Design the measuring contact for a pH electrode's cable socket. It passes millivolts from a very high-resistance source.

Depths are from the socket's rim. The cable takes a 2 mm pin ending at 0.5 mm. A PTFE disc with a 2.5 mm bore fills the socket from 5 to 8 mm; the pin enters it from above. Two 1 mm holes in the disc, centred 2.4 mm off the axis, must stay open: they fill and vent with epoxy the 6 mm bore below, which runs to 12 mm. A reference wire stands in that bore, its near side 2.65 mm off the axis. Keep 1 mm from it.

A 0.3 mm silver lead comes up the axis and can only be joined from the open socket. The cable puts 20 N on the pin either way; none may reach the lead. Expect -10 to 100 °C. Quantity: 6,000 a year.

Because the lead can only be joined from above, the pin is hollow. A 1.7 mm funnel guides the wire into a 1 mm bore, which narrows to a 0.5 mm eye at the tip for soldering.

It is turned from C360 brass, which machines and solders well, and plated with gold over nickel, since tarnish would disturb so weak a signal. The tip is rounded by 0.5 mm to lead the cable's contact on.

- **Push:** a 3.5 mm collar rests on the disc, at 20 N / (π/4 × (3.5² − 2.5²)) = 4.2 MPa. Its edge clears the filling holes by 0.15 mm.
- **Pull:** epoxy sets in a 1.8 mm groove above a 2.4 mm end land, and bears 20 N / (π/4 × (2.4² − 1.8²)) = 10 MPa.

The tail is 2.52 mm, a light press in the disc; a short taper starts it. The land stays 1.45 mm from the reference wire.

The part in build123d (millimetres):

```python
"""Centre pin. Hollow: the measuring lead is threaded through it and soldered at the tip. The collar takes the plug's push, the potted anchor its pull. z points up, and z = 0 lies 7 mm below the socket's rim."""

from build123d import *

SPIGOT_L = 6
RIM_L = 1
SOCKET_DEPTH = 8
INSULATOR_L = 3
PIN_D, PIN_SUNK, PIN_COLLAR_D, PIN_COLLAR_L = 2, 0.5, 3.5, 0.6  # takes the S7 cable plug's socket
TAIL_D, TAIL_L, ANCHOR_D, ANCHOR_L, GROOVE_D, GROOVE_W = 2.5, 5.5, 2.4, 1, 1.8, 1.1
PIN_BORE, PIN_BORE_L, PIN_EYE, FUNNEL_D, PIN_EDGE, DRILL_POINT = 1, 8, 0.5, 1.7, 0.5, 0.3
PIN_PRESS = 0.02
LEAD_IN = 0.4
RIM_TOP = SPIGOT_L + RIM_L
STEP_Z = RIM_TOP - SOCKET_DEPTH
PIN_SEAT = STEP_Z + INSULATOR_L
PIN_Z, PIN_TOP = PIN_SEAT - TAIL_L, RIM_TOP - PIN_SUNK
FUNNEL_TOP = PIN_Z + (FUNNEL_D - PIN_BORE) / 2

r, tail, anchor, collar_top = PIN_D / 2, (TAIL_D + PIN_PRESS) / 2, ANCHOR_D / 2, PIN_SEAT + PIN_COLLAR_L
groove_z, groove_top, bore_top = PIN_Z + ANCHOR_L, PIN_Z + ANCHOR_L + GROOVE_W, PIN_Z + PIN_BORE_L
with BuildPart() as pin:
    with BuildSketch(Plane.XZ) as half:
        Polygon((FUNNEL_D / 2, PIN_Z), (anchor, PIN_Z), (anchor, groove_z), (GROOVE_D / 2, groove_z), (GROOVE_D / 2, groove_top),
                (anchor, groove_top), (tail, groove_top + LEAD_IN), (tail, PIN_SEAT), (PIN_COLLAR_D / 2, PIN_SEAT), (PIN_COLLAR_D / 2, collar_top),
                (r, collar_top), (r, PIN_TOP), (PIN_EYE / 2, PIN_TOP), (PIN_EYE / 2, bore_top + (PIN_BORE - PIN_EYE) * DRILL_POINT),
                (PIN_BORE / 2, bore_top), (PIN_BORE / 2, FUNNEL_TOP), align=None)
        fillet(half.vertices().group_by(Axis.Y)[-1].sort_by(Axis.X)[-1], PIN_EDGE)
    revolve(axis=Axis.Z)

result = pin.part
```
